- Two dressed legs stand on a robot's deck in front of a steel post. This part ties both to the post near the ankles, so that they don't sway.
- Datum: the post's centreline, 139 mm above the deck.
- Post: 40 mm wide, with one M5 thread in its front face. The thread's collar stands 0.6 mm proud.
- Legs: centred at ±95 mm. Each offers a flat pad 4.6 mm ahead of the post's face, and two M5 screws that come through from behind at 10 mm either side of the leg's centre.
- Load: 50 N fore or aft at either leg; the legs' tops are held elsewhere.
- Dry indoor use, partly visible.
- 20 a year.

Between pads and post there are 4.6 mm, of which the collar takes 0.6. A flat 4 mm plate fills the rest, so nothing has to be bent or shimmed. I cut it by laser from 6061-T6, tumble it and anodise it black.

The bar is 230 mm long and 24 mm high, with 4 mm corners. Five plain 5.5 mm holes take the screws: one in the middle for the post, and pairs at ±85 and ±105 mm for the legs. Two screws a leg also keep it from turning about its own axis.

A push of 50 N on one leg bends the bar about the post: 50 × 95 = 4,750 N mm. At the middle hole 18.5 mm of height remain, with a section modulus of 49 mm³, so the stress is 96 MPa. That is about a third of the alloy's yield.

The model, in FreeCAD:

```python
"""Leg bar, drawn lying flat: x runs from leg to leg, y up, and z back toward the post.
The origin is on the pads' face, 24.6 mm ahead of the post's centreline and 139 mm above the deck."""

import FreeCAD as App
import Part
from FreeCAD import Vector

LEG_X = 95
CLEAR = {3: 3.4, 4: 4.5, 5: 5.5, 6: 6.6, 8: 9}
BAR_W = 24
BAR_T = 4
RAIL_W = 40
RAIL_PITCH = 20


def holes(shape, points, d, depth):
    """Plain holes through the shape, up from z = 0."""
    return shape.cut([Part.makeCylinder(d / 2, depth, Vector(x, y, 0)) for x, y in points])


CORES = [(s * RAIL_PITCH / 2, 0) for s in (1, -1)]

length = 2 * LEG_X + RAIL_W
bar = Part.makeBox(length, BAR_W, BAR_T, Vector(-length / 2, -BAR_W / 2, 0))
bar = bar.makeFillet(4, [e for e in bar.Edges if e.BoundBox.ZLength > BAR_T / 2])
bar = holes(bar, [(0, 0)] + [(s * LEG_X + x, 0) for s in (1, -1) for x, _ in CORES], CLEAR[5], BAR_T)

result = bar
Part.show(result)
```
